Cables crossing a carrier's chassis hinge need a fixed landing on each side of it, four per vehicle and 1,200 a year. Distances are from the vehicle's centreline. The support rests on the top edge of a frame plate with two M5 threads 14 mm apart, fore and aft: at 270 mm on the front frame and at 255 on the rear. Signal cables up to 5 mm thick run fore and aft between 183 and 205, and motor cables up to 9 mm between 214 and 246. The signal cables need holding up to 142 mm from the midpoint between the two screws, away from the hinge. Moving lift pins reach out to 176. Cables are held by 4.8 mm ties; the load is their own weight.

Four supports from one drawing is the aim. The plate edges lie 15 mm apart on the two frames, so I give the bar both pairs of 5.5 holes. It is flat, so turning it over makes the other hand.

It is laser-cut from 3 mm S355, tumbled so that no edge can cut a cable, and zinc-plated. A foot 28 wide takes the screws. From it a 16 mm strip runs inward under all the cables and ends at 177, just clear of the lift pins. A 26 mm arm follows the signal cables out to 150.

Slots 3 wide on either side of each bundle let a tie pass under the bar and round the cables. On the arm, notches 2 deep in both edges at 75 and 142 keep the ties from sliding.

CAD program (build123d, mm):

```python
"""Tie bar. Carries the harness from the hinge past the lift's pins; one pair of its holes fits a side plate, the other a hinge arm."""

from build123d import *

RAIL_X = {"front": 270, "rear": 266}  # middles of the side plates
RAIL_T = 12
LINK_T = 10
BUSH_WALL, END_PLAY = 1.5, 0.5
LINK_GAP = BUSH_WALL + END_PLAY  # from a pin's shoulder to the link on it
FRONT_RAIL_X = RAIL_X["front"] - RAIL_T // 2  # inner faces
HINGE_SHIM = 2  # 0 to 4 between the two welded frames, to suit their widths; the rest of the 4 goes under the circlip
REAR_RAIL_X = FRONT_RAIL_X - LINK_GAP - HINGE_SHIM
TIE_BAR_X = (177, 277)
TIE_BAR_T = 3
TIE_BAR_SCREWS = 14
TIE_BAR_ARM, ARM_TIES = 150, (75, 142)
CABLE_TIE, CABLE_TIES = (4.8, 1.2), {"Signal": (183, 205, 5), "Motor": (214, 246, 9)}  # from x, to x, thickest cable
CLEARANCE = {3: 3.4, 4: 4.5, 5: 5.5, 6: 6.6, 8: 9, 10: 11}
SIDES = (1, -1)


def holes(points, diameter):
    """Round holes in the sketch at hand."""
    with Locations(*points):
        Circle(diameter / 2, mode=Mode.SUBTRACT)


def rounded(*corners):
    """A polygon of corners (x, y, radius), given counter-clockwise."""
    with BuildSketch() as outline:
        Polygon(*[c[:2] for c in corners], align=None)
        for x, y, radius in corners:
            if radius:
                fillet(outline.vertices().sort_by_distance((x, y, 0))[0], radius)
    return outline.sketch


TIE_BAR_FEET = {"front": RAIL_X["front"], "rear": REAR_RAIL_X - LINK_T / 2}

(tip, heel), width, (inner, outer, _) = TIE_BAR_X, CABLE_TIE[0], CABLE_TIES["Signal"]
upper = [(heel, TIE_BAR_SCREWS, 3), (248, TIE_BAR_SCREWS, 3), (244, 8, 3)]
arm = [(outer + 2, 8, 6), (outer + 2, TIE_BAR_ARM, 3), (inner - 2, TIE_BAR_ARM, 3), (inner - 2, 14, 3), (tip, 8, 3), (tip, -8, 4)]
with BuildPart() as bar:
    with BuildSketch():
        add(rounded(*upper, *arm, *[(x, -y, r) for x, y, r in upper[::-1]]))
        holes([(x, side * TIE_BAR_SCREWS / 2) for x in TIE_BAR_FEET.values() for side in SIDES], CLEARANCE[5])
        with Locations(*[(x, 0) for start, end, _ in CABLE_TIES.values() for x in (start - 1.5, end + 1.5)]):
            SlotCenterToCenter(width, 3, rotation=90, mode=Mode.SUBTRACT)
        with Locations(*[(x, y) for x in (inner - 2, outer + 2) for y in ARM_TIES]):
            Rectangle(4, width + 1, mode=Mode.SUBTRACT)
    extrude(amount=TIE_BAR_T)

result = bar.part
```
